The cap closes the rear of an air gripper's cylinder and stops the piston on its return stroke. Distances run inward from its outer face, which bears on a retaining ring. It sits in a 26 mm bore that, from 6 mm inward, narrows to 25 mm at 20° a side. A 1.6 mm airway enters through the bore's wall at 4.8 mm and must feed the space between cap and piston, even when the piston rests on the cap. The 24.85 mm piston has to stop at 6.8 mm. Air at up to 0.7 MPa pushes the cap outward with 372 N. 10,000 a year.

The cap must seal behind the airway yet let its air through to the piston. I turn it from 6061-T6 bar and anodise it, since everything but two small holes can be turned.

- The outer rim is 4 mm thick and carries an O-ring groove with a 23.6 mm root. In the 26 mm bore this squeezes a 1.5 mm cord to 1.2 mm, or 20 %.
- Next comes an 18 mm neck, 1.5 mm wide, in line with the airway. Air runs round it and out through two 2 mm holes in the thin inner flange.
- A 17 mm boss stands 0.5 mm proud and stops the piston at 6.8 mm. The gap round the boss lets air reach the piston's outer face at once, so the next stroke can start.
- At 25.9 mm the cap can be pushed into its bore by hand.

The model, in FreeCAD:

```python
"""Cap. Origin: the middle of its outer face. Its inner flange rests in the bore's cone, and the boss stops the piston."""

import FreeCAD as App
import Part
from FreeCAD import Vector

EDGE = 0.3  # edge break and lead-in
CAP_D, CAP_T, CAP_RIM, CAP_BOSS_D, CAP_BOSS_H = 25.9, 6.3, 4, 17, 0.5
CAP_NECK_D, CAP_NECK_W, CAP_HOLE_D, CAP_HOLE_X = 18, 1.5, 2, 10.5  # the air runs round the neck and through two holes
CAP_GROOVE_D = 23.6
CAP_GROOVE_W = 2
SIDES = (1, -1)
CAP_HOLES = [(i * CAP_HOLE_X, 0) for i in SIDES]

cap = Part.makeCylinder(CAP_D / 2, CAP_T, Vector(0, 0, -CAP_T))
cap = cap.makeChamfer(EDGE, [e for e in cap.Edges if isinstance(e.Curve, Part.Circle)])
boss_h = CAP_T + CAP_BOSS_H
cap = cap.fuse(Part.makeCylinder(CAP_BOSS_D / 2, boss_h, Vector(0, 0, -boss_h))).removeSplitter()
for start, width, root in (((CAP_RIM - CAP_GROOVE_W) / 2, CAP_GROOVE_W, CAP_GROOVE_D), (CAP_RIM, CAP_NECK_W, CAP_NECK_D)):
    # gasket groove and neck
    base = Vector(0, 0, -start - width)
    ring = Part.makeCylinder(CAP_D, width, base).cut(Part.makeCylinder(root / 2, width, base))
    cap = cap.cut(ring)
for x, y in CAP_HOLES:
    cap = cap.cut(Part.makeCylinder(CAP_HOLE_D / 2, CAP_T, Vector(x, y, -CAP_RIM - CAP_T)))

result = cap.removeSplitter()
Part.show(result)
```
